The left flank of a delivery robot's nose has an opening that needs a dark panel, with a fisheye camera looking out of it. One a robot, 100 a year. Datum: y = 0 at the middle wheels, negative forward; z from the ground; depth inward from the outer skin.

- The shell is 3 mm thick and its flank leans 2.5 degrees in plan. The opening's lower edge is at z 428. Its front edge slopes from y -154 there to y -205 at z 524. The corner between the two is rounded to 16 mm. It is open above and behind: the lid's edge passes at z 526, and the next shell begins at y -114.
- Camera: axis at y -141, z 495, square to the flank. Its barrel is 16 mm in diameter and 6.5 mm long, on a 22 mm square body; the lens adds 2.4 mm. The lens must stand outside the skin to see round.
- A rubber sensing strip, which turns the closing lid back from a trapped finger, is bonded to the panel's back from z 516 to 523, forward of y -123. It trips at 20 N.

The camera weighs 22 g, and a trapped finger presses on the strip with 20 N before it trips. Otherwise only rain, sun and a leaning hand load the panel.

Only the camera has to see out, and it does so through a hole, so the panel can be opaque. I print it in PA12 and paint it black; 100 a year would not pay for a mould with this slanted, stepped edge.

The panel goes in from behind. A 9 mm flange along the lower and front edges lies against the inside of the shell with 0.15 mm for adhesive. The middle steps forward into the opening, with 0.7 mm round it along those edges, and ends 0.5 mm below the skin, so a small error in the shell does not leave a proud edge. Above and behind there is no shell to bond to, and the panel stops 2 mm from its neighbours. Its back stays plain along the top for the sensing strip, which sits 10 mm above the camera's body.

The camera's shoulder bears on the back, 5.5 mm under the skin, so its lens ends 3.4 mm outside. A low cone round the 16.3 mm hole stands 1 mm out and backs the barrel. The camera is held by its bond alone, which suits 22 g but makes it awkward to change.

The model, in CadQuery:

```python
"""Left side window. x runs outward from the robot's middle plane; the outer skin lies at x = 257 where y is -114."""

from math import cos, radians, tan
import cadquery as cq

WALL = 3
NOSE_HALF = 257
NOSE_TAPER = 2.5
STEP_Y = -114
LID_EDGE_Z = 526
SEAM = 1  # gap between panels
BOND = 0.15  # bond line
SIDE_WINDOW_Z, SIDE_CAMERA = 428, (-141, 495)
HINGE_Y, HINGE_Z, BARREL_R, SEAM_SLOPE = -214, 618, 35, 28
COVER = 2.5
CAMERA_D = 16


def slope(degrees):
    return tan(radians(degrees))


def seam_y(z, gap=0.0):
    """y of the slanted seam between lid and nose at height z, moved forward by a gap square to it."""
    return HINGE_Y - (BARREL_R + gap) / cos(radians(SEAM_SLOPE)) + (HINGE_Z - z) * slope(SEAM_SLOPE)


def nose_x(y):
    return NOSE_HALF + (y - STEP_Y) * slope(NOSE_TAPER)


def flank(outer, inner):
    """A layer of the nose's flank between two insets from the outer skin."""
    front, back = -250, -90
    return (
        cq.Workplane("XY", origin=(0, 0, 400))
        .polyline([
            (nose_x(front) - inner, front),
            (nose_x(front) - outer, front),
            (nose_x(back) - outer, back),
            (nose_x(back) - inner, back),
        ])
        .close()
        .extrude(150)
    )


def nose_side(side, y, z, inset=0.0):
    """On the flank of the nose, looking out."""
    return cq.Plane(
        origin=(side * (nose_x(y) - inset), y, z),
        xDir=(0, 0, 1),
        normal=(side, -slope(NOSE_TAPER), 0),
    )


def pane(grow):
    """The window's outline, grown at the bottom and along the seam, as a block across the flank."""
    top, rear = LID_EDGE_Z - 2, STEP_Y - 2 * SEAM
    bottom = SIDE_WINDOW_Z - grow
    return (
        cq.Workplane("YZ", origin=(240, 0, 0))
        .polyline([
            (rear, bottom),
            (seam_y(bottom, SEAM + grow), bottom),
            (seam_y(top, SEAM + grow), top),
            (rear, top),
        ])
        .close()
        .extrude(30)
        .edges("|X and <Z").edges("<Y").fillet(16 + grow)
        .edges("|X and (>Z or >Y)").fillet(2)
    )


def make_left_side_window():
    flange = pane(9).intersect(flank(WALL + BOND, WALL + COVER))
    cover = pane(-0.7).intersect(flank(0.5, WALL + COVER))

    camera = nose_side(1, *SIDE_CAMERA)
    rim = cq.Solid.makeCone(CAMERA_D / 2 + 5, CAMERA_D / 2 + 2, 2, pnt=cq.Vector(0, 0, -1))
    rim = cq.Workplane(obj=rim.moved(camera.location))
    bore = cq.Workplane(camera).circle(CAMERA_D / 2 + BOND).extrude(10, both=True)

    return flange.union(cover).union(rim).cut(bore)


result = make_left_side_window()
```
